Design the mount for the 750 W servo motor that drives a robot's shoulder by toothed belt. The motor stands shaft-down on it: 80 mm square, with a 70 mm pilot 3 mm long and four M5 screws on a 90 mm circle. Taking the motor axis as datum and the belt's direction as x, the base casting offers four M5-threaded pads at y = ±54 mm, two of them 13 mm toward the driven pulley and two 23 mm away from it. The pulley's 33 mm hub reaches up 2 mm past the pads' level. The belt pulls with up to 280 N and must be tensioned by moving the motor about 3 mm along x. It works in a closed, dry base. Yearly need: 400.

Everything here lies in one plane, so a flat plate does it, laser-cut from 6 mm S235 and zinc-plated. The four motor threads are tapped straight through; 6 mm gives an M5 thread more than its own diameter of engagement, so no nuts have to be held underneath.

The outline is 84 × 126 mm with 8 mm corners, just wider than the motor and long enough to leave 9 mm beyond the centres of the fixing holes.

A 70.4 mm hole locates the motor's pilot and also gives the pulley's hub its room. Close centring isn't needed, because the belt sets the position anyway. For that, the fixing holes are slots 5.5 mm wide with 3 mm of travel along the belt. The motor is pulled back until the belt is tight, and then four screws on washers clamp the plate.

CAD program (FreeCAD, mm):

```python
"""J1 motor plate.

The origin lies on the driven pulley's axis, at the plate's underside; the motor's axis is at x = -78.97.
"""

import math
import FreeCAD as App
import Part
from FreeCAD import Vector

CLEAR = {3: 3.4, 4: 4.5, 5: 5.5, 6: 6.6, 8: 9}  # ISO 273 clearance holes


def polar(r, angle, about=(0, 0)):
    return about[0] + r * math.cos(math.radians(angle)), about[1] + r * math.sin(math.radians(angle))


def circle_of(count, d, start=0, about=(0, 0)):
    return [polar(d / 2, start + 360 * k / count, about) for k in range(count)]


def both_sides(*points):
    return [(x, side * y) for x, y in points for side in (1, -1)]


TAKE_UP = 3
J1_PLATE_T = 6
J1_MOTOR_AT = (-78.97, 0)
J1_PLATE_TAPS = both_sides((-66, 54), (-102, 54))


def disc(d, z0, z1, at):
    return Part.makeCylinder(d / 2, z1 - z0, Vector(*at, z0))


def centred(at, size, r, thickness):
    """A plate centred on a point, with rounded corners."""
    box = Part.makeBox(*size, thickness, Vector(at[0] - size[0] / 2, at[1] - size[1] / 2, 0))
    corners = [e for e in box.Edges if e.BoundBox.ZLength > thickness / 2]
    return box.makeFillet(r, corners)


def slot(d, travel, at, thickness):
    x, y = at
    r = d / 2
    x0, x1 = x - travel / 2, x + travel / 2
    wire = Part.Wire([
        Part.LineSegment(Vector(x0, y - r, 0), Vector(x1, y - r, 0)).toShape(),
        Part.Arc(Vector(x1, y - r, 0), Vector(x1 + r, y, 0), Vector(x1, y + r, 0)).toShape(),
        Part.LineSegment(Vector(x1, y + r, 0), Vector(x0, y + r, 0)).toShape(),
        Part.Arc(Vector(x0, y + r, 0), Vector(x0 - r, y, 0), Vector(x0, y - r, 0)).toShape(),
    ])
    return Part.Face(wire).extrude(Vector(0, 0, thickness))


pilot = 70
bolt_circle = 90
screw = 5
J1_MOTOR_TAPS = circle_of(4, bolt_circle, 45, J1_MOTOR_AT)
play = 0.4

plate = centred(J1_MOTOR_AT, (84, 126), 8, J1_PLATE_T)
cutters = [disc(pilot + play, 0, J1_PLATE_T, J1_MOTOR_AT)]
cutters += [slot(CLEAR[5], TAKE_UP, p, J1_PLATE_T) for p in J1_PLATE_TAPS]
cutters += [disc(screw, 0, J1_PLATE_T, p) for p in J1_MOTOR_TAPS]

result = plate.cut(cutters)
Part.show(result)
```
